- Inner half of a toy dog's right front leg. It joins the leg to the shoulder and holds one end of the wheel's axle.
- Datum: the shoulder's axis; y back and z up along the leg, x outward from the dog's middle plane.
- Shoulder hub: a tapered key from x = 27.8 to 35, round at 14 mm with flats 10 mm apart. The flats' normal leans 12° back from straight down the leg. A 2.2 mm screw through the outer half's boss, whose face is at x = 35, goes into the hub's end and holds the leg on.
- Torso bearing ends at x = 27.5, and the leg must turn past it.
- Outer half meets this one on a seam at x = 34.5, splayed outward by 10.5° going down.
- Wheel: 25 mm across, 17 wide, centred at x = 47, y = -22, z = -70.1, on a 2 × 26 mm steel pin.
- A 70 N pull at the wheel gives 5.1 N m at the hub.
- Glossy, visible, handled daily. 100,000 a year.

The hub's torque decides the upper end. On flats only 10 mm apart, 5.1 N m presses with about 780 N on 30 mm² of each flat, or 26 MPa on average. That tries to spread the socket, so its wall is 3.5 mm, about twice the shell's 1.8 mm. It has the hub's taper and is open at the seam, where the hub's end stands 0.5 mm out of it. The outer half's boss stops on that end. A socket of the key's own size would only just touch by then, and the screw couldn't be relied on to draw it tight. So the socket is 0.05 mm narrower than the key, across the flats and the round. With a taper of 0.6° a side it grips 0.05 / (2 × tan 0.6°) = 2.4 mm before the boss lands, and the screw, by then 4 mm deep in the hub, presses it on for the rest of the way. This needs a pull test.

ABS gives the gloss. The shell is moulded with its parting at the seam, and socket, wells and axle hole all lie along the pull.

- **Pad:** a 16.4 mm face at x = 27.8 runs 0.3 mm clear of the torso.
- **Axle:** the pin is pressed 3.5 mm deep into a 1.97 mm hole, and then leads the outer half on.
- **Wheel:** the opening follows its barrel shape with 0.8 mm of room.
- **Screws:** two wells open on the inner side, so neither head shows from outside. Each well's recess also centres a post of the outer half.

The model, in CadQuery:

```python
"""Front inner right. The origin is on the shoulder's axis, in the dog's middle plane. The left leg's half is drawn at +x and then mirrored, so outward is -x in the result."""

import math
import cadquery as cq

LEG_WALL = 1.8
RIB = 1.4
DRAFT, SKIN_DRAFT = 0.6, 1.5
PASS_HOLE, POST_D, WELL_D, WELL_FLOOR, SPIGOT = 2.5, 4.4, 4.7, 1.6, 1.4
LEAD_IN = 0.5  # chamfer at the mouths of seats and bores
PIN_BOSS = 4.4
PIN_PRESS = 1.97
PIN_SEAT = 2.04
SHOULDER = (-25, 76.5)
FRONT_SWING = -12  # how far the legs are spread
BEARING_OD = 18
JOURNAL_D = 14
FRONT_LEG = [(-73.5, -38, -7.3, 16.5, 14.8), (-71, -37.8, -7.3, 16.3, 14.8), (-65.5, -39.4, -5.6, 17.5, 17.2), (-58, -34, -5, 14.5, 16.5), (-51, -24.5, -2.5, 11, 13.5), (-42, -18.5, 4, 9.5, 12.5), (-31, -17.5, 12, 8.5, 14), (-20, -18.5, 15.5, 7.2, 16.5), (-10, -18.5, 17, 6.8, 18), (-1, -16.5, 18, 6.6, 18), (16, -13.5, 18, 5, 17)]
FRONT_SEAM, FRONT_ENDS, LEG_FULLNESS = (34.5, 10.5), (2.5, 17), 2.25
FRONT_SCREWS = [(-3, -32), (-13.5, -55)]
FRONT_WHEEL = (25, 17)
FRONT_WHEEL_X = 47
FRONT_AXLE_Y = -22
LEG_PAD_X, HUB_END_X, HUB_FLATS, KEY_WALL = 27.8, 35, 10, 3.5
KEY_PRESS = 0.05  # the socket is so much narrower than the hub's key, and the hub's screw presses it on
FRONT_PIN = 26
SHOULDER_LEVER_ANGLE = -90
SIDE = cq.Plane.named("YZ")
INWARD = cq.Plane((0, 0, 0), (0, 1, 0), (-1, 0, 0))  # the pull of a leg's inner shell; its second axis is -z


def sin(angle):
    return math.sin(math.radians(angle))


def cos(angle):
    return math.cos(math.radians(angle))


def tan(angle):
    return math.tan(math.radians(angle))


def peg(plane, at, start, end, d, draft=DRAFT):
    """A round post or hole along the plane's normal, d across at start and widening toward end."""
    axis = cq.Plane(plane.toWorldCoords((*at, start)), plane.xDir, plane.zDir * math.copysign(1, end - start))
    length = abs(end - start)
    if not draft:
        return cq.Workplane(axis).circle(d / 2).extrude(length)
    cone = cq.Solid.makeCone(d / 2, d / 2 + length * tan(draft), length)
    return cq.Workplane(obj=cone.moved(axis.location))


def slab(start, end, size, turn=0, draft=DRAFT):
    """A block along the hub's axis, of that size at start and widening toward end."""
    grow = 2 * abs(end - start) * tan(draft)
    return (
        cq.Workplane("YZ", origin=(start, 0, 0))
        .transformed(rotate=(0, 0, turn))
        .rect(*size)
        .workplane(offset=end - start)
        .rect(size[0] + grow, size[1] + grow)
        .loft(ruled=True)
    )


def lead_in(plane, at, mouth, inward, size, deep=LEAD_IN):
    """The chamfer at the mouth of a round hole, which leads inward (1 or -1) along the plane's normal."""
    return peg(plane, at, mouth + inward * (deep + 0.1), mouth - inward * 0.1, size - 0.2, 45)


def well(plane, at, floor):
    """A screw's well in a shell, from outside down to floor: the tube, and the holes in it."""
    mouth = floor - WELL_FLOOR - SPIGOT
    holes = [
        peg(plane, at, floor, 70, WELL_D),
        peg(plane, at, mouth, floor + 0.5, PASS_HOLE, 0),
        peg(plane, at, floor - WELL_FLOOR, mouth - 0.1, POST_D + 0.2, 0),
        lead_in(plane, at, mouth, 1, POST_D + 0.2),
    ]
    return peg(plane, at, mouth, 70, WELL_D + 2 * RIB), holes


def through(rows, at):
    """The row at a station, on curves that pass through the given rows and never overshoot them."""
    k = min(max(sum(r[0] <= at for r in rows) - 1, 0), len(rows) - 2)
    rate = lambda i, c: (rows[i + 1][c] - rows[i][c]) / (rows[i + 1][0] - rows[i][0])

    def slope(i, c):
        p, q = rate(max(i - 1, 0), c), rate(min(i, len(rows) - 2), c)
        return 2 * p * q / (p + q) if p * q > 0 else 0

    h = rows[k + 1][0] - rows[k][0]
    t = min(max((at - rows[k][0]) / h, 0), 1)
    return [(1 + 2 * t) * (1 - t) ** 2 * rows[k][c] + t * (1 - t) ** 2 * h * slope(k, c) + t * t * (3 - 2 * t) * rows[k + 1][c] + t * t * (t - 1) * h * slope(k + 1, c) for c in range(1, len(rows[0]))]


def fade(t):
    t = min(max(t, 0), 1)
    return 1 - t * t * (3 - 2 * t)


def seam_x(z):
    x, splay = FRONT_SEAM
    return x - z * tan(splay)


def leg_body(wall=0, past=0):
    """The inner half of a left leg. With wall, the room inside; it runs on past the seam."""
    rows, (sole, top) = FRONT_LEG, FRONT_ENDS
    low, high = rows[0][0] + wall, rows[-1][0] - wall

    def station(z):
        (y0, y1, inner, _), below, above = (through(rows, z + dz) for dz in (0, -1, 1))
        y0, y1 = y0 + wall * math.hypot(1, (above[0] - below[0]) / 2), y1 - wall * math.hypot(1, (above[1] - below[1]) / 2)
        crown = math.sqrt(1 - (max(z - high + top - wall, 0) / (top - wall + 0.1)) ** 2)
        edge = (sole - wall) * (1 - math.sqrt(1 - (max(low + sole - wall - z, 0) / (1.06 * (sole - wall))) ** 2))
        return z, (y0 + y1) / 2, (y1 - y0) / 2 * crown - edge, (inner - wall) * crown - edge

    fine = [station(low + (high - low) * (1 - cos(180 * k / 900)) / 2) for k in range(901)]
    run, sections = [0], []
    for a, b in zip(fine, fine[1:]):
        run.append(run[-1] + math.dist(a[:3], b[:3]))
    for k in range(34):
        z, y, half, depth = fine[min(sum(s <= run[-1] * k / 33 - 1e-9 for s in run), 900)]
        lift = tan(SKIN_DRAFT) * (fade((z - low) / 15) - fade((high - z) / 15))  # sole and crown lean in from the seam
        at = lambda out, along: cq.Vector(seam_x(z) - out, y + along, z + lift * out)
        turns = [(t, (abs(cos(t)) ** LEG_FULLNESS + abs(sin(t)) ** LEG_FULLNESS) ** (-1 / LEG_FULLNESS)) for t in range(0, 181, 15)]
        arch = [at(depth * r * sin(t), (half - tan(SKIN_DRAFT) * depth * r * sin(t)) * r * cos(t)) for t, r in turns]
        base = [arch[-1], at(-past, -half), at(-past, half), arch[0]] if past else [arch[-1], arch[0]]
        edges = [cq.Edge.makeSpline(arch, parameters=list(range(13)))]
        edges += [cq.Edge.makeLine(a, b) for a, b in zip(base, base[1:])]
        sections.append(cq.Wire.assembleEdges(edges))
    return cq.Workplane(obj=cq.Solid.makeLoft(sections))


FRONT_AXLE = (FRONT_AXLE_Y, (FRONT_WHEEL[0] / 2 - SHOULDER[1] - FRONT_AXLE_Y * sin(FRONT_SWING)) / cos(FRONT_SWING))
KEY_TURN = SHOULDER_LEVER_ANGLE - FRONT_SWING


def hub_key(end=HUB_END_X, play=0.0):
    """The hub's end, and its socket in the leg: round with two flats, and tapered, so that the hub's screw draws it tight."""
    ends, less = (end, LEG_PAD_X - 0.1), play - 0.15 - 2 * (end - HUB_END_X) * tan(DRAFT)
    return peg(SIDE, (0, 0), *ends, JOURNAL_D + less).intersect(slab(*ends, (HUB_FLATS + less, 20), KEY_TURN))


def key_boss(far):
    """The wall round the leg's socket, as thick at its corners as behind its flats."""
    ends = HUB_END_X - LEAD_IN, far
    return peg(SIDE, (0, 0), *ends, JOURNAL_D + 2 * KEY_WALL).intersect(slab(*ends, (HUB_FLATS + 2 * KEY_WALL, 30), KEY_TURN))


def key_lead_in():
    ends = LEG_PAD_X + LEAD_IN + 0.1, LEG_PAD_X - 1
    return peg(SIDE, (0, 0), *ends, JOURNAL_D - 0.2, 45).intersect(slab(*ends, (HUB_FLATS - 0.2, 20), KEY_TURN, 45))


def leg_meet(at):
    """Where a post of the outer shell meets the well of the inner one."""
    return round(seam_x(at[1]) - 1.5, 1)


def wheel_barrel(by=0.0):
    r, half = FRONT_WHEEL[0] / 2 + by, FRONT_WHEEL[1] / 2 + by
    return (
        cq.Workplane("XY", origin=(FRONT_WHEEL_X, *FRONT_AXLE))
        .moveTo(-half, 0)
        .lineTo(-half, r - 3)
        .threePointArc((0, r), (half, r - 3))
        .lineTo(half, 0)
        .close()
        .revolve(360, (0, 0, 0), (1, 0, 0))
    )


def make_front_inner_left():
    """The inner half of a left leg, with the hub's socket and the wells."""
    far = 15
    # The pin is pressed into the inner half.
    face, floor = FRONT_WHEEL_X - (FRONT_WHEEL[1] / 2 + 1), FRONT_WHEEL_X - FRONT_PIN / 2
    fittings = peg(SIDE, FRONT_AXLE, face, far, PIN_BOSS, SKIN_DRAFT)
    holes = [peg(SIDE, FRONT_AXLE, floor, face + 1, PIN_PRESS, 0), lead_in(SIDE, FRONT_AXLE, face, -1, PIN_SEAT, 0.3)]
    for y, z in FRONT_SCREWS:
        tube, bores = well(INWARD, (y, -z), WELL_FLOOR - leg_meet((y, z)))
        fittings = fittings.union(tube)
        holes += bores
    fittings = fittings.union(key_boss(far)).intersect(leg_body(LEG_WALL / 2, 12))
    holes += [hub_key(HUB_END_X + 0.1, -KEY_PRESS), key_lead_in()]

    shell = (
        leg_body()
        .cut(leg_body(LEG_WALL, 1))
        .cut(wheel_barrel(0.8))
        .union(fittings)
        .union(peg(SIDE, (0, 0), LEG_PAD_X, LEG_PAD_X + 3.5, BEARING_OD - 1.6))
    )
    for hole in holes:
        shell = shell.cut(hole)
    return shell


result = make_front_inner_left().mirror("YZ")
```
